A garden-tiller wheel is bolted to a cargo robot's hub by four M12 studs on a 115 mm circle, and this piece carries the studs. It slides onto the hub's 48 mm steel body from behind, up to a 70 mm collar, and is welded there; the rim's own nuts, 15 mm across, stand on a 160 mm circle midway between the studs. When the robot turns on the spot, the ground pushes the tyre sideways with 549 N at 205 mm from the axle, and at worst one wheel takes all of its side's 252 N m. Wheels run in mud and sand. At four a robot that makes 1,200 a year.

The side push tilts the wheel with 549 x 0.205 = 113 N m. Two opposite studs take it as 980 N each, 33 mm out from the hub's body, so each arm of the flange bends by about 33 N m. In 10 mm plate, even the narrowest arm width of 45 mm sees only 44 MPa. Drive torque adds 252 / 0.0575 / 4 = 1.1 kN across each stud.

Ten millimetres also gives the M12 studs more than five turns of thread. They are bolts screwed in from behind, so they stay put when a wheel comes off.

The disc is 138 mm across, inside the rim's nuts. Between the studs nothing is loaded much, so four hollows are cut there, which saves about 0.3 kg a hub.

Laser-cut S235 suits the flat shape and welds well. The 48.3 mm bore slides over the hub's body. The stud holes are drilled and tapped, then masked for painting.

The part in CadQuery (millimetres):

```python
"""Hub flange."""

import cadquery as cq

STUD_PCD = 115  # garden-tiller wheel, 4 x 115
HUB_D = 48
HUB_FLANGE_D = 138
HUB_FLANGE_T = 10


def make_hub_flange():
    outline = (
        cq.Sketch()
        .circle(HUB_FLANGE_D / 2)
        .parray(HUB_FLANGE_D / 2 + 5, 45, 360, 4)
        .circle(30, mode="s")
        .reset()
        .vertices()
        .filter(lambda v: min(abs(v.X), abs(v.Y)) > 1)
        .fillet(8)
        .reset()
    )
    return (
        cq.Workplane("XY")
        .placeSketch(outline)
        .extrude(HUB_FLANGE_T)
        .faces(">Z")
        .workplane(origin=(0, 0, 0))
        .hole(HUB_D + 0.3)
        .faces(">Z")
        .workplane(origin=(0, 0, 0))
        .polarArray(STUD_PCD / 2, 0, 360, 4)
        .hole(12)
    )


result = make_hub_flange()
```
